Operators set a sack gripper to the width of the sack by sliding its two jaws along a pair of round bars and pinching them fast. This is one of those bars.

- It sits between two end plates whose inner faces are 532 mm apart. Each plate is 9.5 mm thick, with one 11 mm hole for an M10 × 25 screw.
- Two slit clamps, each 64 mm long, slide on it and are bored to suit.
- Each clamp puts up to 500 N on the bar, at any place along it.
- Sag under full load below 1.5 mm.
- Radius around the axis: at most 20 mm.
- Salt dust, washed down; no grease.
- 800 a year.

The clamps need a smooth, round, rustproof surface from end to end. Bright 316 bar has one as delivered, so the rod is only faced to 532 mm and tapped, with no turning on the diameter.

The worst case is both clamps pushed together in the middle, their centres 234 mm from the ends. The moment is 500 × 0.234 = 117 N m. A bar of 25.4 mm then sees 73 MPa and sags about 0.8 mm. A 20 mm bar would sag about 2.0 mm and miss the limit.

Each end has an M10 thread, 19 mm deep, on the axis. The 25 mm screw reaches 15.5 mm into it through the plate. Flats, grooves or stops along the bar would only fix the width in steps, so there are none.

The part in build123d (millimetres):

```python
"""Width rod."""

import math
from collections import namedtuple
from build123d import *

PITCH = {3: 0.5, 4: 0.7, 5: 0.8, 6: 1, 8: 1.25, 10: 1.5, 12: 1.75, 16: 2, 24: 3}
CLEAR = {3: 3.4, 4: 4.5, 5: 5.5, 6: 6.6, 8: 9, 10: 11, 12: 13.5, 16: 17.5, 24: 26}
BEAM_HALF = 266
GUIDE_ROD = 25.4
Drilling = namedtuple("Drilling", "at way d depth kind pitch")
HERE, CENTRE = Location(), ((0, 0),)
CUT = Mode.SUBTRACT
SINK = {CLEAR[6]: 13.6, 24: 36}  # the countersink of each hole that has one


def outline(corners):
    """A flat face through corners (x, y) or (x, y, radius)."""
    if sum(a[0] * b[1] - a[1] * b[0] for a, b in zip(corners, [*corners[1:], corners[0]])) < 0:
        corners = corners[::-1]
    points, ends, edges = [Vector(c[0], c[1]) for c in corners], [], []
    for k, (corner, point) in enumerate(zip(corners, points)):
        start = end = point
        if len(corner) > 2 and corner[2]:
            back, on = (points[k - 1] - point).normalized(), (points[(k + 1) % len(points)] - point).normalized()
            half, radius = math.radians(back.get_angle(on)) / 2, corner[2]
            start, end = (point + way * (radius / math.tan(half)) for way in (back, on))
            edges.append(Edge.make_three_point_arc(start, point + (back + on).normalized() * (radius / math.sin(half) - radius), end))
        ends.append((start, end))
    edges += [Edge.make_line(ends[k - 1][1], start) for k, (start, _) in enumerate(ends) if (ends[k - 1][1] - start).length > 1e-6]
    face = Face(Wire(edges))
    return face if face.normal_at().Z > 0 else -face


def half_section(profile):
    """The face of corners (radius, z), ready to revolve about z."""
    return Plane.XZ * outline(profile)


def holes(points, z0, z1, d, kind="drill", frame=HERE, pitch=0):
    """Holes from z0 to z1. kind: drill, sunk, ream, tap, or flat for a counterbore or spot face."""
    way = Plane(frame).z_dir * math.copysign(1, z1 - z0)
    pitch = (pitch or PITCH[d]) if kind == "tap" else 0
    return [Drilling((frame * Pos(x, y, z0)).position, way, d, abs(z1 - z0), kind, pitch) for x, y in points]


def pilot_of(hole):
    """Diameter and depth of the drill that opens a hole."""
    if hole.kind == "tap":
        return round(hole.d - hole.pitch + 0.001, 1), hole.depth + 2.5 * hole.pitch
    if hole.kind == "ream":
        return (hole.d - 0.2 if hole.d <= 13 else math.ceil(hole.d * 2 - 1.15) / 2), hole.depth
    return hole.d, hole.depth


def drill(table):
    """Cuts a table of holes, with the points that the drills leave."""
    for flat in (True, False):
        tools = []
        for hole in (h for h in table if (h.kind == "flat") == flat):
            d, depth = pilot_of(hole)
            mouth = [(SINK[d] / 2, -3), (SINK[d] / 2, 0), (d / 2, (SINK[d] - d) / 2)] if hole.kind == "sunk" else [(hole.d / 2, -3)]
            profile = [(0, -3), *mouth, (hole.d / 2, hole.depth)]
            profile += [(d / 2, hole.depth), (d / 2, depth)] if hole.kind == "tap" else [(d / 2, depth)] * (d < hole.d)
            profile += [(0, depth if flat else depth + 0.3 * d)]
            tools.append(Plane(hole.at, z_dir=hole.way) * Solid.revolve(half_section(profile), 360, Axis.Z))
        if tools:
            add(tools, mode=CUT)


GUIDE_ROD_HOLES = [hole for side in (1, -1) for hole in holes(CENTRE, side * BEAM_HALF, side * (BEAM_HALF - 19), 10, "tap")]

with BuildPart() as rod:
    Cylinder(GUIDE_ROD / 2, 2 * BEAM_HALF)
    drill(GUIDE_ROD_HOLES)

result = rod.part
```
